Staff push, pull and lean on this cross bar when they move a sweeping robot by hand. Measured from the middle of the bar, it passes through 22.1 mm holes in the two side walls of a hollow plastic head, whose outer faces are at ±50 mm; the head's 3.5 mm rear wall touches it, with holes for M4 x 25 screws at ±36 mm. Rubber grips with a 22 mm bore, 93 mm deep, begin at ±162 mm, and all of a 250 N load may come on one grip, in any direction across the bar. The bar is in sight and is used indoors, and 200 are made a year.

Head and grips both ask for 22 mm outside, so this is a straight tube, sawn from 6063-T6 stock and powder-coated. The coat, 0.06 to 0.08 mm thick, brings it to 22.12 to 22.16 mm, up to 0.06 mm too thick for the head's 22.1 mm holes. The head's designer is therefore asked to open both holes to 22.4 mm, which leaves the coated bar at least 0.24 mm of play, and to keep the rear wall where it is. At 510 mm it reaches the bottom of both grips.

The wall is 3 mm. With 250 N in the middle of one grip, 160 mm outside the head, the bar carries 40 N m where it enters, or 53 MPa. At the screw hole 14 mm further in, 34 N m remain while the side wall carries the bar. Pulled away from the rear wall, though, the bar can hang on its screws until the play in the wider holes is used up, and the load then acts 174 mm from the screw hole, with up to 43.5 N m. Such a load lines up with that hole, so the weakened section sees up to about 78 MPa before any stress peak at its edge, against a yield of about 170.

The screws thread into the bar itself, through both walls. Each wall gives an M4 thread three to four turns. The screws keep the bar from turning and sliding, and no nut is needed inside the head.

CAD program (OpenSCAD, mm):

```openscad
// Handlebar. Its middle lies at (0, -174, 625); x runs along it, and +y points to the head's rear wall.

$fn = 96;

SIDES = [1, -1];
HEAD_WALL = 3.5;
BAR_Y = -174;
BAR_Z = 625;
BAR_D = 22;
BAR_WALL = 3;
GRIP_END = 258;
TILLER_FRONT = BAR_Y + BAR_D / 2 + 0.1 + HEAD_WALL;

BAR_SCREWS = [for (s = SIDES) [s * 36, TILLER_FRONT, BAR_Z]];


// A hole that runs forward (-y) from the origin.
module drill(d, depth) {
    rotate([90, 0, 0])
        cylinder(d = d, h = depth);
}


module bar() {
    difference() {
        translate([0, BAR_Y, BAR_Z])
            rotate([0, 90, 0])
                difference() {
                    cylinder(d = BAR_D, h = 2 * (GRIP_END - 3), center = true);
                    cylinder(d = BAR_D - 2 * BAR_WALL, h = 2 * GRIP_END, center = true);
                }

        for (p = BAR_SCREWS)
            translate(p)
                drill(4, HEAD_WALL + BAR_D + 1);
    }
}

bar();
```
